- This part joins a hub disc to the dished end of a press drum. One design serves both drum ends.
- Datum: the disc's outer face, and the drum's axis.
- Disc: 990 mm diameter, 20 mm thick. At the drive end a chain wheel lies flat on the datum face.
- Drum end: outside sphere of radius 2,005 mm, centred on the axis 2,099.5 mm inboard.
- At the drive end, a fixed guard surrounds it: opening 1,026 mm.
- At the drive end, a 40 mm air pipe is already welded in place. It crosses radius 500 mm at 131 mm inboard, sloping 13°.
- Three air lines, a 12.5 mm bundle, cross 126.5 mm inboard, 125° clockwise from the pipe seen from outside.
- At both ends, six radial gussets, 12 mm thick, are already welded to hub and drum end. They reach out to radius 494.9 mm and up to the disc. Seen from outside at the drive end, they stand 22, 99, 150.5, 202, 279 and 330.5° counterclockwise from the air lines' hole; at the other end, the same angles clockwise.
- Torque: 25 kN·m, 40 kN·m at the peak. The bearing adds 74 kN, 148 mm outboard.
- Wash water must drain out at both ends.
- 40 a year.

Torque and bearing load both pass from disc to drum end, and a closed ring carries them with little stress. At the peak, shear in the full ring is 40,000,000 / (2π × 500² × 10) = 2.5 MPa. The notch and the five 25 mm holes described below take only 48 + 5 × 25 = 173 mm from a circumference of about 3,140 mm, which makes it 2.7 MPa.

I cut a strip of 10 mm stainless 304 by laser, roll it shut and weld the seam. The ring is 1,010 mm outside, which leaves 8 mm to the guard all round, and 156.5 mm long. Its inboard edge is cut square. It touches the sphere at the inner corner and leaves 2.6 mm open outside for the weld.

The air pipe is there first, so a plain hole would not do. A notch 48 mm wide and 52 mm deep, open toward the drum end, lets the ring slide over the pipe and drains the chamber behind it. A 25 mm hole passes the three air lines, and vents and drains their chamber.

The gussets part the space inside into six chambers. The notch and the air lines' hole open only two of them, and the other four would hold wash water. So the ring has four more 25 mm holes, also 126.5 mm inboard, at 60, 180, 240 and 300° counterclockwise from the air lines' hole seen from outside. Each opens one of the four chambers, at either drum end.

The model, in CadQuery:

```python
"""Skirt. z runs outboard along the drum's axis from the drum's middle; the disc's outer face lies at z = 2272."""

from math import asin, cos, sqrt
import cadquery as cq

DRUM_R = 1000  # inside
WALL = 5
SHELL_HALF = 1750
HEAD_FLANGE, KNUCKLE_R, CROWN_R = 35, 200, 2000  # torispherical head, DIN 28011
SKIRT_R, SKIRT_T, SKIRT_END = 505, 10, 2272
PILOT_ANGLE = -35
AIR_DUCT_ANGLE = 90
AIR_PIPE_D = 40
DRAIN_ANGLES = (60, 180, 240, 300)  # from the vent, counterclockwise seen from outside; clear of the gussets at both drum ends
KNUCKLE_X = SHELL_HALF + HEAD_FLANGE
CROWN_ARC = asin((DRUM_R - KNUCKLE_R) / (CROWN_R - KNUCKLE_R))
CROWN_X = KNUCKLE_X - (CROWN_R - KNUCKLE_R) * cos(CROWN_ARC)  # centre of the crown's sphere


def crown_x(r, out=0):
    """Where the head's inside, or a face so far outside it, lies at radius r."""
    return CROWN_X + sqrt((CROWN_R + out) ** 2 - r ** 2)


def notch_outline(r):
    """The notch's rounded rectangle at distance r from the axis."""
    return (
        cq.Sketch()
        .rect((AIR_PIPE_D + 8) * r / SKIRT_R, 2 * AIR_PIPE_D + 24)
        .vertices()
        .fillet(AIR_PIPE_D / 2)
    )


SKIRT_VENT_X = crown_x(SKIRT_R - SKIRT_T, WALL) + 30

inner = SKIRT_R - SKIRT_T
start = crown_x(inner, WALL)

# vent, and way of the hatch's air lines
vent = (
    cq.Workplane("YZ", origin=(-SKIRT_R, 0, SKIRT_VENT_X))
    .circle(25 / 2)
    .extrude(30, both=True)
)

# drains of the four chambers that vent and notch leave shut
drains = cq.Compound.makeCompound(
    [vent.rotate((0, 0, 0), (0, 0, 1), angle).val() for angle in DRAIN_ANGLES]
)

# drain, and way of the air pipe
notch_out, notch_in = SKIRT_R + SKIRT_T, inner - SKIRT_T
notch = (
    cq.Workplane("YZ", origin=(-notch_out, 0, start))
    .placeSketch(
        notch_outline(notch_out),
        notch_outline(notch_in).moved(cq.Location((0, 0, notch_out - notch_in))),
    )
    .loft(ruled=True)
    .rotate((0, 0, 0), (0, 0, 1), AIR_DUCT_ANGLE - PILOT_ANGLE)
)

result = (
    cq.Workplane("XY", origin=(0, 0, start))
    .circle(SKIRT_R)
    .circle(inner)
    .extrude(SKIRT_END - start)
    .cut(vent)
    .cut(drains)
    .cut(notch)
)
```
